A steered wheel of a 20 t cart sits in a fork, and I need its side plate. Take the axle's centre as datum.

The fork's top plate has its underside 210 mm above. The plate's inner face is 160 mm from the wheel's middle. The axle is 89.8 mm in diameter here. On one side of the wheel a 166 mm retaining disc is bolted to the outer face with four M12 on a 130 circle. Cross braces 40 high join the two side plates directly under the top plate, at both edges. The tyre sweeps a 245 mm radius about the swivel as it steers; stay inside that.

Each plate carries 47 kN upward. If the wheel is dragged sideways, 56 kN acts along the axle, all through the disc, and the upward load on one plate rises to 79 kN. 240 a year, both sides alike.

Side thrust decides this plate, not weight. At the eye, 47 kN on 90 × 30 mm is only 17 MPa. Under the braces, 56 kN × 170 mm bends a section 275 wide and 30 thick to 231 MPa if one plate takes it all, and the upward load adds 10. That is over the yield of S235, which is 225 at this thickness. The axle, held in both eyes, resists some of the bending. I don't count on that help: in S235 the plate would miss by 16 MPa, so I make it of S355. That yields at 345 at this thickness, 1.4 times the 241 of a skid. I still want the skid tested.

With 275 × 30 the outer corners swing at 235, inside the tyre's circle. The edges run straight for the top 50, to meet the braces, then taper to an 85 radius round the eye, just larger than the disc.

The blank is plasma-cut from S355 plate, which welds with the same wire as S235. The eye is bored to 90 and chamfered on both faces, and four M12 are tapped in every plate, so that one pattern serves both sides.

CAD program (build123d, mm):

```python
"""Fork leg."""

import math
from build123d import *

HEIGHT = 710
MAT_T = 20
DECK_T = 12
DECK_Z = HEIGHT - MAT_T
FRAME_Z = DECK_Z - DECK_T
WHEEL_D = 400
AXLE_Z = WHEEL_D / 2
CROSS = 120
CROSS_Z = FRAME_Z - CROSS
SEAT_T = 25
LEAD_IN = 1
SLEW_H = 96
CROWN_T = 30
PILOT = 3
SLEW_Z = CROSS_Z - SEAT_T - SLEW_H
CROWN_Z = SLEW_Z + PILOT - CROWN_T
LEG_T = 30  # S355 plate: S235 would yield in a skid
LEG_W = 275
LEG_HEEL = 50
LEG_BOSS_R = 85
HUB_SEAL = (90, 125, 13)
KEEPER_PCDS = (58, 130)


def holes(places, d):
    """Round holes in the open sketch."""
    with Locations(*places):
        Circle(d / 2, mode=Mode.SUBTRACT)


def bolt_circle(pcd, count, start=45):
    return [(pcd / 2 * math.cos(a), pcd / 2 * math.sin(a)) for a in (math.radians(start + k * 360 / count) for k in range(count))]


def lead_in(piece, *rims, size=LEAD_IN):
    """Chamfers the round edges at these (diameter, z)."""
    chamfer([edge for edge in piece.edges().filter_by(GeomType.CIRCLE)
             if any(abs(2 * edge.radius - d) < 0.5 and abs(edge.arc_center.Z - z) < 0.01 for d, z in rims)], size)


LEG_BOLTS = bolt_circle(KEEPER_PCDS[1], 4, 0)

top, half = CROWN_Z - AXLE_Z, LEG_W / 2
heel = top - LEG_HEEL
tangent = math.atan2(heel, half) - math.acos(LEG_BOSS_R / math.hypot(half, heel))
x, y = LEG_BOSS_R * math.cos(tangent), LEG_BOSS_R * math.sin(tangent)
with BuildPart() as leg:
    with BuildSketch():
        with BuildLine():
            Polyline((x, y), (half, heel), (half, top), (-half, top), (-half, heel), (-x, y))
            ThreePointArc((-x, y), (0, -LEG_BOSS_R), (x, y))
        make_face()
        holes([(0, 0)], HUB_SEAL[0])
        holes(LEG_BOLTS, 12)
    extrude(amount=LEG_T)
    lead_in(leg, (HUB_SEAL[0], 0), (HUB_SEAL[0], LEG_T))

result = leg.part
```
